Behind a servo motor's encoder, a lid keeps out dust and must come off easily for service. It closes a 76 mm bore, 4.5 mm deep, in the rear shield's flat back face; round the bore lies an O-ring of 1.5 mm cord in a recess 1.15 deep and 79.7 across. M3 threads lie at (±30, 35) and (±37.2, -21) from the shaft's axis. The shaft's tip turns at 5000 rpm and stands 5.5 mm behind that face, with a nut 8 mm across its flats. Connectors start 45 mm above the axis, and the lid must stay below them. It bears no load but knocks. We need 10,000 a year.

With only a loose register and a flat seal to meet, this lid can be used exactly as it leaves the die. I cast it in A380, 2 mm thick.

- The pilot is 75.7 mm across and 4 long. Its 0.3 mm of play in the bore takes up casting tolerance, so nothing is machined.
- The flat rim presses the O-ring lengthwise by 0.35 mm. Squeezed radially, the ring would grip the pilot and hold the cover in.
- A shallow dome, 60 mm across and 8.8 high, leaves 1.3 mm over the turning shaft tip.
- Ears reach the four screws. Their holes widen from 3.5 to 3.8 mm, so that they leave the die cleanly.
- A notch 1 mm deep on each side takes a blade, should paint or the seal stick.

The model, in FreeCAD:

```python
"""Cover. Used as cast: its pilot has play in the shield, and its flat rim presses the O-ring."""

import math

import FreeCAD as App
import Part
from FreeCAD import Vector

LEAD_IN = 0.5
COVER_T, DOME_D, DOME_RIM, DOME_H = 2, 60, 5.8, 8.8
COVER_D, COVER_PILOT_D, COVER_PILOT_L, COVER_HOLE = 81.4, 75.7, 4, 3.5
PRY_NOTCH, PRY_AT = (2.5, 6, 1), (40.6, 12.5)  # for a blade, one on each side
COVER_EARS = [(34.5, 41.5, 4), (34.5, 17.5), (41.6, 17.5, 3), (41.6, -25, 3.5)]
COVER_SCREWS = [(30, 35), (-30, 35), (-37.2, -21), (37.2, -21)]
Z = Vector(0, 0, 1)


def section(corners):
    """Half a section (r, z), revolved about z."""
    points = [Vector(r, 0, z) for r, z in corners]
    return Part.Face(Part.makePolygon(points + points[:1])).revolve(Vector(), Z, 360)


def rings(shape, r, z):
    """The full circles about z with radius r at height z."""
    return [e for e in shape.Edges
            if len(e.Vertexes) == 1 and e.Vertexes[0].Point.isEqual(Vector(r, 0, z), 0.01)]


def polar(x, y, radius, angle, z):
    a = math.radians(angle)
    return Vector(x + radius * math.cos(a), y + radius * math.sin(a), z)


def drafted_plate(arcs, height, taper):
    """A plate that narrows upwards. Its outline runs counterclockwise through
    arcs (x, y, radius, start, end), with straight lines between them.
    Clockwise arcs are hollow; those of radius 0 are inner corners."""
    inset = height * math.tan(math.radians(taper))
    walls, ends = [], []
    low_edges, high_edges = [], []
    for x, y, radius, start, end in arcs:
        turn = 1 if end > start else -1
        high_radius = radius - turn * inset
        low = [polar(x, y, radius, a, 0) for a in (start, (start + end) / 2, end)]
        high = [polar(x, y, high_radius, a, height) for a in (start, (start + end) / 2, end)]
        slope = Part.LineSegment(low[0], high[0]).toShape()
        walls.append(slope.revolve(Vector(x, y, 0), Z * turn, abs(end - start)))
        ends.append((low[0], high[0], low[2], high[2]))
        low_edges.append([Part.Arc(*low).toShape()] if radius else [])
        high_edges.append([Part.Arc(*high).toShape()])
    for i, (_, _, low, high) in enumerate(ends):
        next_low, next_high = ends[(i + 1) % len(ends)][:2]
        if low.distanceToPoint(next_low) > 0.001:
            walls.append(Part.Face(Part.makePolygon([low, next_low, next_high, high, low])))
            low_edges[i].append(Part.LineSegment(low, next_low).toShape())
            high_edges[i].append(Part.LineSegment(high, next_high).toShape())
    for edges in (low_edges, high_edges):
        walls.append(Part.Face(Part.Wire([e for group in edges for e in group])))
    return Part.Solid(Part.Shell(walls))


def cover_plate():
    (ear_x, ear_y, ear_r), (_, step_y), (side_x, _, step_r), (_, low_y, low_r) = COVER_EARS
    radius, blend = COVER_D / 2, 4
    # where the disc meets the ears
    blend_y = low_y - blend
    blend_x = math.sqrt((radius + blend) ** 2 - blend_y ** 2)
    blend_a = math.degrees(math.atan2(blend_y, blend_x))
    step_x = math.sqrt(radius ** 2 - step_y ** 2)
    step_a = math.degrees(math.atan2(step_y, step_x))
    neck_y = math.sqrt(radius ** 2 - ear_x ** 2)
    neck_a = math.degrees(math.atan2(neck_y, ear_x))
    half = [
        (blend_x, blend_y, blend, blend_a + 180, 90),
        (side_x - low_r, low_y + low_r, low_r, -90, 0),
        (side_x - step_r, step_y - step_r, step_r, 0, 90),
        (step_x, step_y, 0, -90, step_a - 180),
        (0, 0, radius, step_a, neck_a),
        (ear_x, neck_y, 0, neck_a - 180, -180),
        (ear_x - ear_r, ear_y - ear_r, ear_r, 0, 90),
    ]
    other = [(-x, y, r, 180 - end, 180 - start) for x, y, r, start, end in reversed(half)]
    return drafted_plate([(0, 0, radius, -180 - blend_a, blend_a), *half, *other], COVER_T, 2)


def dome(wall):
    """The outside of the dome, or with a wall the hollow in dome and pilot."""
    r, top, edge_z = rim - wall, DOME_H - wall, DOME_RIM - wall
    skirt = [(pilot - 2.3, -COVER_PILOT_L), (pilot - 2.6, 0)] if wall else []
    corners = [(0, top), (0, -COVER_PILOT_L if wall else 0), *skirt, (r + 0.6, 0), (r, edge_z)]
    rise = top - edge_z
    crown = (r ** 2 + rise ** 2) / (2 * rise)
    half_angle = math.asin(r / crown) / 2
    middle = Vector(crown * math.sin(half_angle), 0, top - crown + crown * math.cos(half_angle))
    points = [Vector(u, 0, v) for u, v in corners]
    edges = [Part.LineSegment(a, b).toShape() for a, b in zip(points, points[1:])]
    edges.append(Part.Arc(points[-1], middle, points[0]).toShape())
    shape = Part.Face(Part.Wire(edges)).revolve(Vector(), Z, 360)
    shape = shape.makeFillet(3.5 - wall, rings(shape, r, edge_z))
    if wall:
        shape = shape.makeFillet(1, rings(shape, *skirt[1]))
    return shape


def pry_notches():
    length, width, height = PRY_NOTCH
    notches = []
    for x in (PRY_AT[0], -PRY_AT[0]):
        outlines = []
        for z in (0, height):
            inset = z * math.tan(math.radians(10))
            u, v = length / 2 - inset, width / 2 - inset
            corners = [(-u, -v), (u, -v), (u, v), (-u, v), (-u, -v)]
            outlines.append(Part.makePolygon([Vector(x + a, PRY_AT[1] + b, z) for a, b in corners]))
        notches.append(Part.makeLoft(outlines, True, True))
    return notches


rim, pilot = DOME_D / 2, COVER_PILOT_D / 2
spigot = section([(0, 0), (0, -COVER_PILOT_L), (pilot - 0.2 - LEAD_IN, -COVER_PILOT_L), (pilot - 0.2, LEAD_IN - COVER_PILOT_L), (pilot, 0)])
cover = cover_plate().fuse([spigot, dome(0)]).removeSplitter()
cover = cover.makeFillet(1, rings(cover, rim + 0.6 * (1 - COVER_T / DOME_RIM), COVER_T))
cover = cover.cut(dome(COVER_T))
holes = [Part.makeCone(COVER_HOLE / 2, COVER_HOLE / 2 + 0.15, COVER_T, Vector(x, y, 0)) for x, y in COVER_SCREWS]
cover = cover.cut(holes + pry_notches())

result = cover
Part.show(result)
```
